- One end support of a carrying handle. Each unit has two handles, so 400 posts a year; the same post must fit left and right.
- Datum: middle of the foot, on its seat.
- Seat: flat, either a 5 mm steel plate or a 10 mm plastic lid. Two M4 screws come through it from the far side, 6 mm either side of the datum, and reach 10 to 11 mm into the post.
- Bar: round, 20 mm, square to the line of screws; axis 40 mm above the seat and 24 mm beyond the datum along that line. An M5 screw enters its end through the post.
- End cap: 20 mm round, under that screw's head on the outer side.
- Pull: 220 N away from the seat, all on one post when the hand is at its end.
- Wiped daily; touched by bare hands.

Bar and cap are both 20 mm round, so I bore the same socket, 20.2 mm by 4 mm deep, into each side. The post is then symmetrical, and one piece fits left and right. The two sockets settle the thickness: 12 mm leaves a 4 mm web for the M5 screw to clamp.

It is milled from aluminium plate as a flat profile and powder coated, with the sockets and threads masked. The bar is coated too, and 0.08 mm of powder on both would take 4 × 0.08 = 0.32 mm from a play of 0.2 mm; on the bar alone it takes 0.16 mm. The foot is 24 mm long. The arm leans to the bar and ends in a 12.5 mm radius, which leaves 2.4 mm round the socket.

The overhang loads the nearer foot screw most. Taking it alone, about the far edge of the foot, 220 × 36/18 = 440 N, or 50 MPa in an M4. The threads are 13 mm deep, more than either screw reaches.

The two knees are rounded to 6 mm for the hand. That alone would leave the long edges round both faces sharp, and bare hands meet them: from the seat up they have a 1 mm radius, which leaves 1.4 mm of flat rim round the socket. Only the seat's own edges stay square, where they lie on the plate or lid.

CAD program (build123d, mm):

```python
"""Handle post, drawn lying on its side: from the middle of the foot on its seat, x runs along the line of screws, y away from the seat and z along the bar."""

import math
from build123d import *

RIGHT = (1, 0, 0)
BACK = (0, 1, 0)
FRONT = (0, -1, 0)
UP = (0, 0, 1)
SIDES = (-1, 1)
HIGH = (Align.CENTER, Align.CENTER, Align.MAX)
CLEAR = {3: 3.4, 4: 4.5, 5: 5.5, 8: 8.5}  # clearance holes
PITCH = {3: 0.5, 4: 0.7, 5: 0.8, 6: 1, 8: 1.25}


def seat(x, y, z, way):
    """The place of a screw, nut or plug that faces this way."""
    return Plane((x, y, z), x_dir=BACK if abs(way[0]) > 0.9 else Vector(RIGHT) - Vector(way) * way[0], z_dir=way).location


SOCKET_D = 20.2
SOCKET_DEPTH = 4
POST_EDGE_R = 1  # for bare hands
POST_T, POST_W, POST_LEAN, POST_H, POST_R, POST_KNEE, POST_FILLET, POST_HOLES, POST_TAP = 12, 24, 24, 40, 12.5, (21, 12), 6, (-6, 6), 13


def holes(seats, d, depth, start=0.0):
    """Holes that go in from these seats."""
    with Locations(*[s * Pos(0, 0, -start) for s in seats]):
        Cylinder(d / 2, depth, align=HIGH, mode=Mode.SUBTRACT)


def blind_holes(seats, thread, depth):
    """Tapped holes, with the tap drill's run-out and point."""
    core = thread - PITCH[thread]
    holes(seats, thread, depth)
    holes(seats, core, depth + 3 * PITCH[thread])
    with Locations(*[s * Pos(0, 0, -depth - 3 * PITCH[thread]) for s in seats]):
        Cone(0, core / 2, 0.3 * core, align=HIGH, mode=Mode.SUBTRACT)


x, (outer, inner), head = POST_W / 2, POST_KNEE, Vector(POST_LEAN, POST_H)
touch = []
for knee, side in ((Vector(x, inner), 1), (Vector(-x, outer), -1)):
    reach = knee - head
    touch.append(head + reach.normalized().rotate(Axis.Z, side * math.degrees(math.acos(POST_R / reach.length))) * POST_R)
with BuildPart() as post:
    with BuildSketch() as outline:
        with BuildLine():
            Polyline(touch[1], (-x, outer), (-x, 0), (x, 0), (x, inner), touch[0])
            ThreePointArc(touch[0], head + Vector(0, POST_R), touch[1])
        make_face()
        fillet(outline.vertices().filter_by_position(Axis.Y, inner - 1, outer + 1), POST_FILLET)
    extrude(amount=POST_T / 2, both=True)
    rims = post.edges().filter_by_position(Axis.Y, 1, POST_H + POST_R).group_by(Axis.Z)
    fillet(rims[0] + rims[-1], POST_EDGE_R)  # the long edges round both faces; the seat's own stay square
    holes([seat(POST_LEAN, POST_H, s * POST_T / 2, (0, 0, s)) for s in SIDES], SOCKET_D, SOCKET_DEPTH)
    holes([seat(POST_LEAN, POST_H, POST_T / 2, UP)], CLEAR[5], POST_T)
    blind_holes([seat(x, 0, 0, FRONT) for x in POST_HOLES], 4, POST_TAP)

result = post.part
```
